Ring-shaped piston that lifts the stripper plates of a gripper; springs push it back. Heights count from the cylinder's floor, angles from the air side.

- Outer bore: 46 mm, true up to z = 10.7.
- Inner wall: a fixed 28 mm boss.
- Stroke: 6.3 mm, starting on the floor.
- Air: up to 7 bar, 732 N, through a hole in the floor at radius 21.6. The space above is vented.
- Carrier on top: an anodised ring with a 32 mm bore, its underside at z = 8. It must be centred and is held by three M2 screws at radius 19.6, at 76°, 196° and 316°.
- Nine return springs, 4.9 across, at the same radius, 14° to either side of the jaw radii (30°, 90° and so on) wherever there is no screw. Lower ends at z = 4.3; 60 N in all at rest.
- -28 to 80 °C. Quantity: 300 a year.

With only 60 N to bring it back, this piston must slide easily and must not cock. It is turned from 6061-T6, with lip, lands and all grooves in one chucking.

- It measures 45.6 mm outside and 28.4 mm inside, so metal touches neither wall. A PTFE guide ring runs on the boss, and one O-ring seals each wall.
- The outer seal's groove ends at z = 3.5. At full stroke that is 9.8 mm, still within the true part of the bore.
- A foot, 33 mm across and 0.6 mm high, keeps the rest of the underside off the floor. Air from the hole at radius 21.6 spreads at once over the ring.
- A lip, 1 mm high and 31.92 mm across, centres the carrier.
- Nine blind pockets, 5.1 mm wide and 3.7 mm deep, hold the springs' lower ends. They and the M2 threads stop short of the pressure side.

The model, in FreeCAD:

```python
"""Ejector piston."""

import math
import FreeCAD as App
import Part
from FreeCAD import Vector

EDGE = 0.3                      # edge break and lead-in
SEAM_EDGE = 0.2
LEAD_L = 0.6                    # lead-in at the top of the bore
MOUTH = 0.4                     # a hole's chamfer is this much wider than the hole
DRILL_POINT = 140
GROOVE_W = 2.0
GROOVE_H = 1.3
BAND_T = 1.5
BAND_PLAY = 0.08
BAND_GROOVE_W = 2.6
PISTON_PLAY = 0.4               # on diameter: no piston touches its bore
PILOT_PLAY = 0.08               # on diameter; 0.03 once both faces have their hard coat
JAWS = 6
POST_ANGLES = [k * 360 / JAWS for k in range(JAWS)]
JAW_ANGLES = [a + 180 / JAWS for a in POST_ANGLES]
BOSS_D = 28
RING_BORE_D = 46
RING_H, RING_FOOT_D, RING_FOOT_H, RING_LIP_H = 8, 33, 0.6, 1    # the foot lets the air round, the lip centres the carrier
RING_OUTER_GROOVE_Z, RING_INNER_GROOVE_Z, RING_BAND_Z = 1.5, 1, 3.85
CARRIER_BORE_D = 32
SMALL_TAP = (2, 0.4, 5.2)       # diameter, pitch, depth
SPRING_R, BESIDE_LINK = 19.6, 14        # twelve places beside the jaw radii: nine take springs, three the carrier's screws
SPRING_ANGLES = [a + BESIDE_LINK for a in JAW_ANGLES] + [a - BESIDE_LINK for a in JAW_ANGLES[::2]]
CARRIER_SCREW_ANGLES = [a - BESIDE_LINK for a in JAW_ANGLES[1::2]]
SPRING_POCKET_D, SPRING_POCKET_H, SPRING_LEAD = 5.1, 3.7, 0.2   # through the carrier, and this far into the piston


def groove(r, z, depth, width=GROOVE_W):
    """The corners of a groove in a turned face of radius r, going up."""
    return [(r, z), (r + depth, z), (r + depth, z + width), (r, z + width)]


def turned(points):
    """A turned shape, from the (radius, height) corners of half its section."""
    corners = [Vector(r, 0, z) for r, z in points]
    half = Part.Face(Part.makePolygon(corners + corners[:1]))
    return half.revolve(Vector(0, 0, 0), Vector(0, 0, 1), 360)


def point_length(d):
    return d / 2 / math.tan(math.radians(DRILL_POINT / 2))


def core_d(d, pitch):
    return round((d - pitch) * 20) / 20


def core_depth(depth, pitch):
    return depth + 2 * pitch


def hole(*steps, mouth=MOUTH, point=True):
    """The room that a hole takes, from z = 0 down: steps of (diameter, depth)."""
    points, top = [(0, 0), ((steps[0][0] + mouth) / 2, 0)], mouth / 2
    for d, depth in steps:
        points += [(d / 2, -top), (d / 2, -depth)]
        top = depth
    return turned(points + [(0, -top - point * point_length(steps[-1][0]))])


def tapped(tap):
    d, pitch, depth = tap
    return hole((d, depth), (core_d(d, pitch), core_depth(depth, pitch)))


def around(r, angles, z=0.0):
    """Places on a circle."""
    return [Vector(r * math.cos(math.radians(a)), r * math.sin(math.radians(a)), z) for a in angles]


BAND_DEPTH = BAND_T + (BAND_PLAY - PISTON_PLAY) / 2
RING_R, RING_INNER_R, RING_LIP_R = (RING_BORE_D - PISTON_PLAY) / 2, (BOSS_D + PISTON_PLAY) / 2, (CARRIER_BORE_D - PILOT_PLAY) / 2
RING_TOP = RING_H + RING_LIP_H
RING_OUTSIDE = [(RING_FOOT_D / 2 - EDGE, 0), (RING_FOOT_D / 2, EDGE), (RING_FOOT_D / 2, RING_FOOT_H), (RING_R - EDGE, RING_FOOT_H), (RING_R, RING_FOOT_H + EDGE),
                (RING_R, RING_H - SEAM_EDGE), (RING_R - SEAM_EDGE, RING_H), (RING_LIP_R, RING_H), (RING_LIP_R, RING_TOP - EDGE), (RING_LIP_R - EDGE, RING_TOP)]
RING_INSIDE = [(RING_INNER_R + EDGE, 0), (RING_INNER_R, EDGE), (RING_INNER_R, RING_TOP - LEAD_L), (RING_INNER_R + LEAD_L, RING_TOP)]
RING_OUTER_GROOVE = groove(RING_R, RING_OUTER_GROOVE_Z, PISTON_PLAY / 2 - GROOVE_H)
RING_INNER_GROOVE = groove(RING_INNER_R, RING_INNER_GROOVE_Z, GROOVE_H - PISTON_PLAY / 2)
RING_BAND_GROOVE = groove(RING_INNER_R, RING_BAND_Z, BAND_DEPTH, BAND_GROOVE_W)

ring = turned(RING_OUTSIDE + RING_INSIDE[::-1])
for corners in (RING_OUTER_GROOVE, RING_INNER_GROOVE, RING_BAND_GROOVE):
    ring = ring.cut(turned(corners))
screw_hole = tapped(SMALL_TAP)
for place in around(SPRING_R, CARRIER_SCREW_ANGLES, RING_H):
    ring = ring.cut(screw_hole.translated(place))
spring_pocket = hole((SPRING_POCKET_D, SPRING_POCKET_H), mouth=2 * SPRING_LEAD, point=False)
for place in around(SPRING_R, SPRING_ANGLES, RING_H):
    ring = ring.cut(spring_pocket.translated(place))

result = ring
Part.show(result)
```
